- Closes the underside of a crawler's hollow arm and carries its main circuit board, so that both swing away together for plugging.
- Datum: x from the axle's axis along the arm, z from the arm's middle.
- Opening: between cover edges at x = 0 and 102.65, and between plate rebates at z = ±36.5. The outside should be smooth, as it slides over rubble.
- Threads in the side plates: M2 at x = 6, 72 and 97, z = ±31.
- Board: 41 × 52 mm, from x = 1.5 to 42.5, with M2 holes at x = 4.7 and 39.3, z = ±22.8, on 3 mm spacers inside.
- A split grommet with a 10 mm neck and a 1.5 mm groove sits at x = 84, z = 28. Its cable arrives with plugs of 7.4 × 15.7 mm already fitted.
- A stick-on aerial outside has a 4 mm stem at x = 46.3, z = 0.5.
- Two a year.

The grommet's groove settles the thickness: 1.5 mm. That also takes an M2 countersunk head, whose cone is 1.24 mm deep, so no screw stands proud to catch on rubble. A flat sheet of 5052 cut by laser needs no tooling; only the countersinks are added afterwards.

The lid is 102.05 × 72.8 mm, which leaves 0.3 mm at each end and 0.1 mm at each side. Six screws hold it to the arm, and four more, sunk from outside, carry the board.

The cable's plugs won't pass a 10 mm hole. So the hole is opened to the lid's edge by a slot of the same width: the cable slides in sideways, and the split grommet closes round it. The aerial's stem gets a 4.2 mm hole, clear of the board.

The part in build123d (millimetres):

```python
"""First arm lid."""

import math
from collections import namedtuple
from functools import cache
from build123d import *

THREAD_PITCH = {2: 0.4, 2.5: 0.45, 3: 0.5}  # ISO 261 coarse
CLEARANCE_HOLE = {2: 2.4, 2.5: 2.9, 3: 3.4}  # ISO 273 medium
SUNK_HEAD = 2.24  # ISO 10642 head, in diameters
REAM_STOCK = 0.1
EDGE = 0.3  # lead-in on turned edges
SHEET = 1.5  # covers and lids
BOARD_LIFT = 3  # nylon spacers
CHAIN_PITCH = 6.35
SIDE_PITCHES = 28
SIDE = SIDE_PITCHES * CHAIN_PITCH  # of the crawler's triangular track, from one corner's shaft to the next
CORNER_R = SIDE / math.sqrt(3)
FIRST_L = CORNER_R
ARM_R = 18
FIRST_HALF = 38
REBATE = 1.5
FIRST_SCREWS, FIRST_SCREW_Z = (2, 72, 97), 31
FIRST_LID_SCREWS = (6, *FIRST_SCREWS[1:])
SEAM = 0.3  # between a cover and its lid
GROMMET_HOLE = 10
ELBOW_GROMMET = (84, 28)
AERIAL_AT = (46.3, 0.5)
AERIAL_STEM = 4
MAIN_BOARD_X = 22
MAIN_HOLES = [(x, y) for x in (-17.3, 17.3) for y in (-22.8, 22.8)]
DOWN = (0, 0, -1)
HEAD = (Align.CENTER, Align.CENTER, Align.MAX)
Bore = namedtuple("Bore", "kind size depth at along deeper", defaults=[0])


def holes(kind, size, depth, points, along=DOWN):
    """Holes of one kind: plain, seat (bored, with a lead-in), reamed, clear, sunk, tapped (blind) or tapped through."""
    return [Bore(kind, size, depth, Vector(p), Vector(along)) for p in points]


def level(points, z, frame=Location()):
    """Points of a plane, at height z in a frame."""
    return [(frame * Pos(x, y, z)).position for x, y in points]


def mouth(bore, lift=0):
    """Where a screw's head sits on a hole, its shank pointing in."""
    return Location(Plane(bore.at - bore.along * lift, z_dir=-bore.along))


def drill_size(bore):
    if bore.kind.startswith("tapped"):
        return round(bore.size - THREAD_PITCH[bore.size], 2)
    if bore.kind == "reamed":
        return round(bore.size - REAM_STOCK * (1 + (bore.size > 6)), 1)
    return CLEARANCE_HOLE[bore.size] if bore.kind in ("clear", "sunk") else bore.size


def drill_depth(bore):
    """A blind thread is drilled two pitches deeper."""
    return bore.depth + 2 * THREAD_PITCH[bore.size] if bore.kind == "tapped" else bore.depth


def drill(bores):
    """Cuts holes into the part that is being built."""
    for kind, size, depth in dict.fromkeys(b[:3] for b in bores):
        alike = [b for b in bores if b[:3] == (kind, size, depth)]
        radius = drill_size(alike[0]) / 2
        with Locations(*[mouth(b) for b in alike]):
            Cylinder(max(size / 2, radius), depth, align=HEAD, mode=Mode.SUBTRACT)
            if kind == "tapped":
                Cylinder(radius, drill_depth(alike[0]), align=HEAD, mode=Mode.SUBTRACT)
            if kind in ("seat", "reamed"):
                Cone(size / 2, size / 2 + EDGE, EDGE, align=HEAD, mode=Mode.SUBTRACT)
            if kind == "sunk":
                Cone(size / 2, SUNK_HEAD * size / 2 + alike[0].deeper, (SUNK_HEAD - 1) * size / 2 + alike[0].deeper, align=HEAD, mode=Mode.SUBTRACT)


COVER_R = ARM_R - SHEET


def skin_holes(xs, z, way):
    """Countersinks in a cover (way 1) or a lid (way -1)."""
    return holes("sunk", 2, SHEET, [(x, way * ARM_R, s * z) for x in xs for s in (-1, 1)], (0, -way, 0))


def flat_lid(start, end, half, bores):
    with BuildPart() as part:
        with Locations((start, -ARM_R, 0)):
            Box(end - start, SHEET, 2 * half, align=(Align.MIN, Align.MIN, Align.CENTER))
        drill(bores)
    return part.part


FIRST_COVER_HALF = FIRST_HALF - REBATE - 0.1
FIRST_LID_HOLES = skin_holes(FIRST_LID_SCREWS, FIRST_SCREW_Z, -1)
MAIN_BOARD_PLACE = Location(Plane((MAIN_BOARD_X, BOARD_LIFT - COVER_R, 0), x_dir=(1, 0, 0), z_dir=(0, 1, 0)))
FIRST_LID_BOARD_HOLES = holes("sunk", 2, SHEET, level(MAIN_HOLES, -BOARD_LIFT - SHEET, MAIN_BOARD_PLACE), (0, 1, 0))
FIRST_LID_PORT = holes("plain", GROMMET_HOLE, SHEET, [(ELBOW_GROMMET[0], -ARM_R, ELBOW_GROMMET[1])], (0, 1, 0))
AERIAL_PORT = holes("plain", AERIAL_STEM + 0.2, SHEET, [(AERIAL_AT[0], -ARM_R, AERIAL_AT[1])], (0, 1, 0))


@cache
def make_first_lid():
    with BuildPart() as part:
        add(flat_lid(SEAM, FIRST_L - SEAM, FIRST_COVER_HALF, FIRST_LID_HOLES + FIRST_LID_BOARD_HOLES + FIRST_LID_PORT + AERIAL_PORT))
        with Locations(FIRST_LID_PORT[0].at):  # open to the edge, so that the cable goes in with its plugs on
            Box(GROMMET_HOLE, SHEET, FIRST_COVER_HALF, align=(Align.CENTER, Align.MIN, Align.MIN), mode=Mode.SUBTRACT)
    return part.part


result = make_first_lid()
```
